Hoses to a robot's gripper are coupled on top of its moving head, in a block 16 x 48 mm and 18 high that two M4 x 22 screws, 10 apart, hold from above; its two fittings, 30 apart and 9 above its foot, point backward and stand out 18 mm, and the 6 mm hoses behind them must be tied down. The only place to fix anything is a pad near the front of the head, about 22 x 68 mm, with two M4 threads 50 apart across the head. Behind the pad lies a thin cover, 8 mm lower, that must stay free and bear nothing. Hose drag and the head's quick swings are the only loads; the shop is oily, and the yearly need is 200.

The block has to sit behind its fixing, over a cover that may not carry it, so the part is a small cantilever. A flat plate does it: laser-cut S235, 4 mm thick, blackened. The screws reach 4 mm beyond the block, and steel of that thickness gives them a usable M4 thread without nuts, which nobody could hold in the 8 mm gap below.

A cross-piece 18 x 64 mm takes the two fixing screws. From it a tongue 46 mm wide runs back under the block, whose threads lie 30 mm behind the fixing line, and narrows to 30 mm at the tail. Four 4.5 mm holes there, 82 and 94 mm behind the fixing line, take the hoses' cable ties, each of which goes round the tail's edge. The whole plate ends 101 mm behind the fixing line.

The tail is this long for the hoses' sake. The fittings end 56 mm behind the fixing line, so on a tail 30 mm shorter the front pair of holes, at 52 mm, would lie beside them, where there is no hose yet; a tight tie in the rear pair, at 64 mm, would drag a hose 6 mm down within 8 mm of its fitting and strain it there. From the fittings to the holes at 82 mm a hose has 26 mm in which to come down.

The part in build123d (millimetres):

```python
"""Head bracket."""

import math
from typing import NamedTuple
from build123d import *

UP = (0, 0, 1)
STOCK = 3  # on the machined faces of castings
LEAD_IN = 0.5
SEAL_ANGLE = 20  # of the longer lead-in over which a seal or a cable passes
SEAL_SLOPE = math.tan(math.radians(SEAL_ANGLE))
PITCH = {3: 0.5, 4: 0.7, 5: 0.8, 6: 1, 8: 1.25, 10: 1.5, 12: 1.75, 16: 2, 20: 2.5}
CLEAR = {3: 3.4, 4: 4.5, 5: 5.5, 6: 6.6, 8: 9, 10: 11, 12: 13.5, 16: 17.5, 20: 22}


def corners(x, y, middle=0):
    return [(middle + x, y), (middle - x, y), (middle - x, -y), (middle + x, -y)]


def shifted(points, by):
    return [(x + by[0], y + by[1]) for x, y in points]


TICK = 0.3
WRIST_SHEET = 4
HEAD_PAD_SCREWS = [(0, -25), (0, 25)]
BRACKET_AIR_AT, BRACKET_TIES = (-30, 0), corners(6, 7, -88)  # the first ties hold the hoses 26 mm behind their fittings
AIR_SCREWS = [(0, -5), (0, 5)]


class Seat(NamedTuple):
    """A round face at z = 0 with bores (diameter, depth) below it; the cut begins at rise. sealed is the bore that an O-ring enters, and the length of its lead-in."""
    name: str
    at: Location
    face: float = 0
    bores: tuple = ()
    rise: float = 2 * STOCK
    sealed: tuple = (0, 0)


class Flat(NamedTuple):
    """A face at z = 0, milled over a length and a width."""
    name: str
    at: Location
    length: float
    width: float
    rise: float = 2 * STOCK
    corner: float = 0


class Holes(NamedTuple):
    """Holes from z = 0 down: plain, reamed, tapped to a depth, or with a flat sink (diameter, depth)."""
    name: str
    at: Location
    points: list
    d: float
    depth: float
    thread: float = 0
    pitch: float = 0
    sink: tuple = ()
    reamed: bool = False
    rise: float = 0

    @property
    def drill(self):
        return round(self.d - self.pitch + 0.001, 1)


def turned(profile):
    """The solid of a profile of (radius, z) points."""
    with BuildPart() as solid:
        with BuildSketch(Plane.XZ):
            Polygon(*profile, align=None)
        revolve(axis=Axis.Z)
    return solid.part


def lead_ins(seat):
    """For each bore of a seat, whether its mouth lies in a machined face and is chamfered."""
    tops, wider = [0, *(depth for _, depth in seat.bores)], [seat.face, *(d for d, _ in seat.bores)]
    return [outer - d >= 8 and depth - top >= 3 for (d, depth), top, outer in zip(seat.bores, tops, wider)]


def cutters(features):
    """The metal that the features take away."""
    solids = []
    for f in features:
        if isinstance(f, Flat):
            outline = Face.make_rect(f.length, f.width)
            solids.append(f.at * Solid.extrude(outline.fillet_2d(f.corner, outline.vertices()) if f.corner else outline, (0, 0, f.rise)))
        elif isinstance(f, Seat):
            profile, z = [(0, f.rise), *([(f.face / 2, f.rise), (f.face / 2, 0)] if f.face else [])], 0 if f.face else f.rise
            for (d, depth), lead in zip(f.bores, lead_ins(f)):
                wide, long = (SEAL_SLOPE * f.sealed[1], f.sealed[1]) if d == f.sealed[0] else (LEAD_IN, LEAD_IN)
                profile += [(d / 2 + wide, z), (d / 2, z - long)] if lead else [(d / 2, z)]
                profile.append((d / 2, z := -depth))
            solids.append(f.at * turned([*profile, (0, z)]))
        else:
            r = f.drill / 2
            mouth = [(f.sink[0] / 2, f.rise), (f.sink[0] / 2, -f.sink[1]), (f.d / 2, -f.sink[1])] if f.sink else [(f.d / 2, f.rise)]
            thread = [(f.d / 2, -f.thread), (r, -f.thread)] if f.thread else []
            hole = turned([(0, f.rise), *mouth, *thread, (r, -f.depth), (0, -f.depth - 0.6 * r)])
            solids += [f.at * Pos(x, y) * hole for x, y in f.points]
    return solids


class Blank(NamedTuple):
    """What the laser cuts, the holes that are tapped after it (points, diameter, pitch), and the ticks that it engraves (from, to)."""
    outline: Sketch
    thickness: float
    threads: tuple = ()
    ticks: tuple = ()

    def holes(self):
        return [Holes("tapped holes", Pos(0, 0, self.thickness), points, d, self.thickness + 3 * pitch, self.thickness + 2 * pitch, pitch) for points, d, pitch in self.threads]


def head_bracket_blank():
    with BuildSketch() as outline:
        RectangleRounded(18, 64, 8)
        with Locations((-20, 0)):
            RectangleRounded(40, 46, 3)
        with Locations((-67, 0)):
            RectangleRounded(68, 30, 3)
        with Locations(*HEAD_PAD_SCREWS, *BRACKET_TIES):
            Circle(CLEAR[4] / 2, mode=Mode.SUBTRACT)
    return Blank(outline.sketch, WRIST_SHEET, ((shifted(AIR_SCREWS, BRACKET_AIR_AT), 4, PITCH[4]),))


blank = head_bracket_blank()

with BuildPart() as piece:
    extrude(blank.outline, amount=blank.thickness, dir=UP)
    if blank.threads:
        add(cutters(blank.holes()), mode=Mode.SUBTRACT)
    for start, end in blank.ticks:
        with BuildSketch(Plane.XY.offset(blank.thickness)):
            SlotCenterPoint((Vector(start) + Vector(end)) / 2, end, TICK)
        extrude(amount=-TICK, mode=Mode.SUBTRACT)

result = piece.part
```
